Technicians take this cover off the back of a robot hand to reach its finger drives and plugs, so it must come away alone and go back many times. With z from the wrist's mounting face, x from the hand's centre line and y from the wrist axis toward the palm, it closes on the palm shell in the plane y 3.5 and on the wrist shell at z 49.6, an edge that rises evenly to z 50.0 at the back. The palm shell has screw bosses at (x, z) (±38.2, 117), (-36, 71.5) and (36, 76.3), for 1.4 × 4 mm screws with 2.2 mm heads. Drives inside reach back to y -12.2. Four fingers hinge at z 136 to 137, 19.3 mm apart. The cover may reach y -18 and a width of 90 mm. It carries no grip load, only handling, in dry rooms. The maker needs 1,000 a year.

The cover has to be light, repeatable and easy to remove. It is moulded in PC-ABS with walls of about 1.6 mm, and its back at about y -15.7 leaves some 2 mm behind the drives for leads. The outside and the screw wells draw toward the back and the hollow toward the front, so the mould simply opens and shuts.

Each screw goes down a well from outside. Its head rests at y 2.3, on 1.2 mm of plastic just behind the seam. A 4 mm screw then still reaches 2.8 mm into the palm shell, which a head on the outer skin would not allow. The wells widen outward for draft and guide the screwdriver.

A gap of 0.1 mm at the wrist seam lets the cover drop in without rubbing, as long as it comes in along the seam's slope, from about 0.3 mm higher. Pushed straight forward, its sides would catch on the wrist shell by up to 0.15 mm, since the slope that gives this edge its draft rises toward the back. The top edge ends near z 133, below the hinges, and dips between the fingers, where shallow valleys run into the back.

CAD program (FreeCAD, mm):

```python
"""Back cover."""

import math
import FreeCAD as App
import Part
from FreeCAD import Vector

FINGER_PITCH = 19.3
PALM_ROWS = [(5, 26.2, -26.2, 26.2, 2, 2, 0, 0), (11, 27, -26.7, 26.9, 2, 2, 0, 0), (19, 27.1, -25.4, 26.6, 2, 2, 0.2, 0),
             (27, 26.6, -22.4, 23.6, 2.1, 2, 0.8, 0), (34, 25.8, -19, 19.8, 2.3, 2, 1.6, 0),
             (40, 26.3, -16.6, 18.8, 2.7, 2.1, 2.6, 0), (44, 29.2, -15.8, 19.4, 3.2, 2.5, 3.4, 0),
             (48, 32.7, -15.7, 20.2, 3.7, 3, 3.8, 0), (54, 36.4, -15.7, 20.6, 4.2, 3.6, 3.8, 0),
             (63, 38.2, -15.7, 20.6, 4.5, 3.8, 3.8, 0), (76, 39.2, -15.7, 19.6, 4.6, 4, 3.8, 0),
             (94, 40, -15.6, 12.4, 4.7, 4.8, 3.8, 0), (110, 40.6, -15.3, 11.2, 4.6, 5.4, 3.8, 0),
             (122, 40.7, -14.9, 11, 4.6, 5.4, 3.8, 0.7), (129, 40.2, -14.4, 11, 5, 5.4, 3.8, 1.6), (135, 39, -13.4, 11, 5.6, 5.4, 3.8, 2.2)]
SHELL_WALL = 1.6
SEAM_Y = 3.5
SEAM_GAP = 0.1
FIN_TOP = 132
SCALLOP_TOP = 133
SCALLOP_DIP = 1.6
SEAM_Z = 49.6
PALM_DRAFT = 0.02
NECK_Z = 40
COVER_SCREWS = [(-38.2, 117), (38.2, 117), (-36, 71.5), (36, 76.3)]
COVER_HOLE, COVER_SEAT_Y, BOSS_D = 2.6, 2.3, 4.6


def outline(corners, y):
    """A polygon (x, z, r) across Y with each corner rounded to its r, or to what its sides leave room for."""
    arcs = []
    for before, (u, v, r), after in zip(corners[-1:] + corners[:-1], corners, corners[1:] + corners[:1]):
        corner = Vector(u, y, v)
        if not r:
            arcs.append((corner, None, corner))
            continue
        a, b = Vector(u - before[0], 0, v - before[1]), Vector(after[0] - u, 0, after[1] - v)
        half = math.tan(a.getAngle(b) / 2)
        back = min(r * half, a.Length * (0.49 if before[2] else 0.98), b.Length * (0.49 if after[2] else 0.98))
        radius = back / half
        a.normalize()
        b.normalize()
        inward = b - a
        inward.normalize()
        middle = corner + inward * (math.hypot(back, radius) - radius)
        arcs.append((corner - a * back, middle, corner + b * back))
    edges = []
    for (start, middle, end), following in zip(arcs, arcs[1:] + arcs[:1]):
        if middle is not None:
            edges.append(Part.Arc(start, middle, end).toShape())
        edges.append(Part.LineSegment(end, following[0]).toShape())
    return Part.Face(Part.Wire(edges))


def cone(at, start, end, d0, d1):
    """A cone along -Y, with its seam on the side away from the middle of the part."""
    x, z = at
    shape = Part.makeCone(d0 / 2, d1 / 2, start - end, Vector(x, start, z), Vector(0, -1, 0))
    shape.rotate(Vector(x, start, z), Vector(0, 1, 0), -math.copysign(90, x))
    return shape


def section(row, count):
    """A smooth closed outline across Z."""
    z, half, back, front, n_back, n_front, mid, valley = row
    fine = []
    for k in range(721):
        c, s = math.cos(math.radians(k / 2 - 55)), math.sin(math.radians(k / 2 - 55))
        deep, n = (front - mid, n_front) if s > 0 else (mid - back, n_back)
        reach = (abs(c) ** n + abs(s) ** n) ** (-1 / n)
        x, y = half * reach * c, mid + deep * reach * s
        # the palm: draft to both sides of the parting line
        x -= x / half * PALM_DRAFT * min(abs(y - mid), 7)
        if s < 0 and abs(x) < 1.5 * FINGER_PITCH:
            y += valley * math.cos(math.pi * x / FINGER_PITCH) ** 4
        fine.append((x, y))
    run = [0.0]
    for a, b in zip(fine, fine[1:]):
        run.append(run[-1] + math.dist(a, b))
    points = []
    i = 0
    for k in range(count):
        along = run[-1] * k / count
        while run[i + 1] <= along:
            i += 1
        t = (along - run[i]) / (run[i + 1] - run[i])
        points.append(Vector(*(a + (b - a) * t for a, b in zip(fine[i], fine[i + 1])), z))
    curve = Part.BSplineCurve()
    curve.interpolate(Points=points, PeriodicFlag=True, Parameters=[float(k) for k in range(count + 1)])
    return Part.Wire([curve.toShape()])


def even(rows, count):
    """Rows at even steps, on curves that pass through the given ones without overshoot."""
    steps = [math.hypot(b[0] - a[0], max(abs(v - u) for u, v in zip(a[1:4], b[1:4]))) for a, b in zip(rows, rows[1:])]
    rates = [[(v - u) / h for u, v in zip(a, b)] for a, b, h in zip(rows, rows[1:], steps)]
    slopes = [rates[0], *([2 * p * q / (p + q) if p * q > 0 else 0 for p, q in zip(a, b)] for a, b in zip(rates, rates[1:])), rates[-1]]
    out = []
    for i in range(count):
        s, k = i * sum(steps) / (count - 1), 0
        while k < len(steps) - 1 and s > steps[k]:
            s, k = s - steps[k], k + 1
        t, h = s / steps[k], steps[k]
        out.append([(1 + 2 * t) * (1 - t) ** 2 * a + t * (1 - t) ** 2 * h * p + t * t * (3 - 2 * t) * b + t * t * (t - 1) * h * q
                    for a, b, p, q in zip(rows[k], rows[k + 1], slopes[k], slopes[k + 1])])
    return out


def grown(rows, by):
    """The rows of the surface that lies `by` outside the given one."""
    out = []
    for a, row, b in zip(rows[:1] + rows[:-1], rows, rows[1:] + rows[-1:]):
        more = [by * math.hypot(1, (b[i] - a[i]) / (b[0] - a[0])) for i in (1, 2, 3)]
        out.append((row[0], row[1] + more[0], row[2] - more[1], row[3] + more[2], *row[4:]))
    return out


def skin(rows, sections, points):
    return Part.makeLoft([section(row, points) for row in even(rows, sections)], True, False, False, 8)


def palm_skin():
    """The palm's outer body."""
    return skin(PALM_ROWS, 34, 64)


def palm_room():
    """The room inside the shells, from the neck upward."""
    rows = [(z, half, max(back, -13.85 - 0.02 * (z - NECK_Z)), *rest) for z, half, back, *rest in grown(PALM_ROWS, -SHELL_WALL) if z >= NECK_Z]
    return skin(rows[:-1] + [(rows[-1][0] + 0.5, *rows[-1][1:])], 26, 64)


def above_wrist(side, by=0.0):
    """All that lies above the wrist's seam, behind (-1) or in front of (1) the upright one."""
    y, z = SEAM_Y + 30 * side, SEAM_Z + by
    corners = [(y, z + 30 * PALM_DRAFT), (SEAM_Y, z), (SEAM_Y, 150), (y, 150)]
    profile = Part.makePolygon([Vector(-60, v, w) for v, w in corners + corners[:1]])
    return Part.Face(profile).extrude(Vector(120, 0, 0))


def cover_sky():
    """What lies above the back cover's scalloped edge."""
    crests = [(k * FINGER_PITCH / 2, SCALLOP_TOP + 0.9 if k % 2 else SCALLOP_TOP - SCALLOP_DIP - 0.2, 22 if k % 2 else 4) for k in range(-3, 4)]
    sky = outline([(-50, 150, 0), (-50, FIN_TOP - 1, 0), (-38, FIN_TOP - 2, 3), *crests, (38, FIN_TOP - 2, 3), (50, FIN_TOP - 1, 0), (50, 150, 0)], -20)
    return sky.extrude(Vector(0, 25, -0.5))


room = palm_room()
for at in COVER_SCREWS:
    room = room.cut(cone(at, SEAM_Y + 1, -20, BOSS_D, BOSS_D + 0.9))

part = palm_skin().cut(room)
part = part.common(above_wrist(-1, SEAM_GAP))
part = part.cut(cover_sky())
for at in COVER_SCREWS:
    part = part.cut(cone(at, COVER_SEAT_Y, -20, COVER_HOLE - 0.2, COVER_HOLE + 0.3))
for x, z in COVER_SCREWS:
    part = part.cut(Part.makeCylinder(1.5 / 2, SEAM_Y - COVER_SEAT_Y + 2, Vector(x, COVER_SEAT_Y - 1, z), Vector(0, 1, 0)))

result = part
Part.show(result)
```
